Machine builders plug their own lines into the top of a robot's base. Design the panel that holds these sockets, 800 a year.

Datum: centre of the opening that it covers, 60 (x) by 78 mm (y), in a steel lid.

- M4 threads in the lid at (-35, ±43) and (31.5, ±43).
- Room on the lid: x -42 to 39, y ±60.
- Two bulkhead unions for 6 mm air tube and one for 4 mm, all with M12 thread and nuts 14 mm across flats.
- One 15-pole D-sub, mounted from behind: cut-out 28.8 x 11.4, jack posts 33.3 apart with M3 threads.
- One RJ45 socket, mounted from behind: cut-out 16 x 14, M3 screws 27 apart.
- An M4 earth stud with bare metal round it.
- Plugs are pushed and pulled with up to 60 N. Dry indoor air.

Everything here is a hole in a flat sheet, so I laser-cut it from 1.52 mm DC01 steel and powder-coat it, with the spot round the earth stud masked underneath.

The panel is 76 x 98 mm and overlaps the opening by 6 to 10 mm. The two sockets lie across it, one above the other and 21 mm apart. The air unions stand at the other end, 24 and 18 mm apart, so their nuts, 16 mm over corners, don't touch. The two 6 mm unions are 9 mm from the opening's edge. A nut's corner reaches 8.1 mm, so at 8 mm it could catch the lid; at 9 mm it clears it by 0.9 mm whichever way it is turned, and panel and union can shift only 0.4 mm in their holes.

The D-sub's post holes run into its cut-out as one slot, 36.5 mm long. That is the weakest section: 39.5 mm of sheet remains. With 60 N in the middle of the 86 mm between screws, the stress is 60 × 86 / 4 / (39.5 × 1.52² / 6) = 85 MPa, which this soft steel bears.

The model, in build123d:

```python
"""User panel. The centre of the lid's opening is at (37, 0), and the panel's underside, which lies on the lid, at z = 0."""

import math
from types import SimpleNamespace
from build123d import *

THIN = 1.52
CLEAR = {3: 3.4, 4: 4.5, 5: 5.5, 6: 6.6}
UP = (0, 0, 1)
AFT = (1, 0, 0)
LEFT = (0, 1, 0)
BELOW = (Align.CENTER, Align.CENTER, Align.MAX)


def polar(radius, angle, centre=(0, 0)):
    return (centre[0] + radius * math.cos(math.radians(angle)), centre[1] + radius * math.sin(math.radians(angle)))


def bolt_circle(diameter, count, start=0, centre=(0, 0)):
    return [polar(diameter / 2, start + 360 * k / count, centre) for k in range(count)]


def both(*spots):
    """Each spot, and its twin on the other side of y = 0."""
    return [(x, side * y) for x, y in spots for side in (1, -1)]


USER_PANEL = (35, 76, 98)
USER_SCREWS = both((2, 43), (68.5, 43))
BASE_PORTS = SimpleNamespace(air=[(58, -30), (34, -30)], small_air=(34, -12), signal=(38, 8), network=(38, 29), turn=0)  # the air nuts' corners clear the opening's edge by 0.9
AIR = SimpleNamespace(tube=6, thread=12, flats=14, out=12, inside=16)
SIGNAL_CUTOUT = (28.8, 11.4)
SIGNAL_SCREWS = 33.3
NETWORK_CUTOUT = (16, 14)
NETWORK_SCREWS = 27
USER_EARTH = (16, -22)


def seat(spot, level, out=UP):
    """The place of a hole or screw on a face that looks along out. The spot is (x, y), (y, z) or (x, z)."""
    a, b = spot
    origin = (a, b, level) if out[2] else (level, a, b) if out[0] else (a, level, b)
    return Location(Plane(origin, x_dir=LEFT if out[0] else AFT, z_dir=out))


def seats(spots, level, out=UP):
    return [seat(spot, level, out) for spot in spots]


def drilled(spots, level, d, depth, out=UP):
    with Locations(*seats(spots, level, out)):
        Cylinder(d / 2, depth, align=BELOW, mode=Mode.SUBTRACT)


def window(size, radius):
    """A rounded rectangle centred on y = 0: its middle in x, length and width."""
    with BuildSketch() as outline:
        with Locations((size[0], 0)):
            RectangleRounded(size[1], size[2], radius)
    return outline.sketch


def port_screws(ports, name):
    """The two fixing holes of the signal or the network socket."""
    at, span = (ports.signal, SIGNAL_SCREWS) if name == "signal" else (ports.network, NETWORK_SCREWS)
    return bolt_circle(span, 2, ports.turn, at)


def port_cutouts(ports):
    """Holes for the user's air, signal and network lines."""
    with BuildSketch() as cutouts:
        with Locations(*ports.air, ports.small_air):
            Circle(AIR.thread / 2 + 0.15)
        for at, size in ((ports.signal, SIGNAL_CUTOUT), (ports.network, NETWORK_CUTOUT)):
            with Locations(at):
                RectangleRounded(*size, 1, rotation=ports.turn)
        with Locations(ports.signal):
            SlotCenterToCenter(SIGNAL_SCREWS, 3.2, rotation=ports.turn)
        with Locations(*port_screws(ports, "network")):
            Circle(CLEAR[3] / 2)
    return cutouts.sketch


with BuildPart() as panel:
    extrude(window(USER_PANEL, 3), THIN)
    extrude(port_cutouts(BASE_PORTS), THIN, mode=Mode.SUBTRACT)
    drilled(USER_SCREWS, THIN, CLEAR[4], THIN)
    drilled([USER_EARTH], THIN, 4, THIN)

result = panel.part
```
